One plate must fit a sack gripper to any of four robot wrists. It is bolted to the robot first, and the gripper is then bolted to it.

Wrist side, ISO 9409-1, all about one axis:
- circle 100: six M8, pin 8; some wrists take four M8 and no pin
- circle 80: six M8, pin 8
- circle 50: four M6, pin 6
- circle 31.5: four M5, pin 5

Centring recesses vary from 20 to 63 mm; users bring a stepped ring with a 20 mm spigot.

Gripper side: a plate 6.35 mm thick with M6 threads right through it at (±55, ±55), bolted from the robot's side with M6 x 16. Two 5 mm dowels stand up 4 mm at (±40, 55). An opening 119 mm across, 110 in x, takes the wrist bolts' heads.

The sack's swing loads the wrist with 75 N m. After removal the gripper must return within 0.5 mm. 100 plates a year.

All four patterns have to share one face without running into each other. I clock circle 80 from 0° and the six holes of circle 100 from 30°, so their bolts interleave. The extra four of circle 100 start at 45°. At least 3 mm then stands between any two bolt holes. The 8 mm pin holes are tighter, with 1.5 mm to the nearest bolt hole. I accept that, since a pin only locates and the clamped bolts carry the load.

The plate is 6061-T6, 125 mm square and 8 mm thick, milled flat on both sides. The M6 x 16 bolts then reach 8 mm beyond it: they fill all 6.35 mm of the gripper's thread, just over one diameter, and stand 1.65 mm out below. The 20 mm centring bore and the pin holes are reamed in one set-up, so that they agree.

The M6 clearance holes alone would allow 0.6 mm of play. A 5.03 mm hole and a slot of the same width, both 5 mm deep, fit over the dowels and cut it to 0.03. The slot absorbs any error in the dowels' spacing.

The model, in CadQuery:

```python
"""Flange plate."""

import math
import cadquery as cq

CLEARANCE = {4: 4.5, 5: 5.5, 6: 6.6}
LEAD_IN = 0.3
CORNERS = [(-1, -1), (1, -1), (1, 1), (-1, 1)]
FLANGE_W, FLANGE_T, FLANGE_CORNER = 125, 8, 7
FLANGE_BOLTS = [(55 * i, 55 * j) for i, j in CORNERS]
FLANGE_DOWELS = [(-40, 55), (40, 55)]
FLANGE_DOWEL_HOLE_D = 5.03
FLANGE_DOWEL_DRILL = 4.8
FLANGE_DOWEL_DEEP = 5
CENTRING_D = 20  # H7, for a stepped ring that centres the plate on the wrist's 20, 31.5, 50 or 63 bore (ISO 9409-1)
WRISTS = [(100, 9, (30, 90, 150, 210, 270, 330, 45, 135, 225, 315), 8, (60,)),
          (80, 9, (0, 60, 120, 180, 240, 300), 8, (90, 270)),
          (50, 6.5, (45, 135, 225, 315), 6, (0,)),
          (31.5, 5.5, (45, 135, 225, 315), 5, (0,))]
REAM_SHORT = 0.6
DOWEL_TRAVEL = 2


def on_circle(diameter, angles):
    return [(diameter / 2 * math.cos(math.radians(a)), diameter / 2 * math.sin(math.radians(a))) for a in angles]


def hole_and_slot(centres, diameter):
    """For two dowels in a row along x."""
    return (
        cq.Workplane("XY")
        .pushPoints(centres[:1])
        .circle(diameter / 2)
        .pushPoints(centres[1:])
        .slot2D(DOWEL_TRAVEL + diameter, diameter)
        .extrude(FLANGE_DOWEL_DEEP)
    )


dowel_drill = (
    cq.Workplane("XY")
    .pushPoints(FLANGE_DOWELS[:1])
    .circle(FLANGE_DOWEL_DRILL / 2)
    .extrude(FLANGE_DOWEL_DEEP + REAM_SHORT)
)
dowel_mouths = cq.selectors.BoxSelector((-50, 50, -1), (50, 60, 1))

plate = (
    cq.Workplane("XY")
    .rect(FLANGE_W, FLANGE_W)
    .extrude(FLANGE_T)
    .edges("|Z")
    .chamfer(FLANGE_CORNER)
    .cut(hole_and_slot(FLANGE_DOWELS, FLANGE_DOWEL_HOLE_D))
    .cut(dowel_drill)
    .faces("<Z")
    .edges(dowel_mouths)
    .chamfer(LEAD_IN)
    .faces(">Z")
    .workplane(origin=(0, 0, 0))
    .hole(CENTRING_D)
    .faces(">Z")
    .edges("%CIRCLE")
    .chamfer(LEAD_IN)
    .pushPoints(FLANGE_BOLTS)
    .hole(CLEARANCE[6])
)
for circle, bolt, bolt_angles, pin, pin_angles in WRISTS:
    plate = (
        plate.pushPoints(on_circle(circle, bolt_angles))
        .hole(bolt)
        .pushPoints(on_circle(circle, pin_angles))
        .hole(pin)
    )

result = plate
```
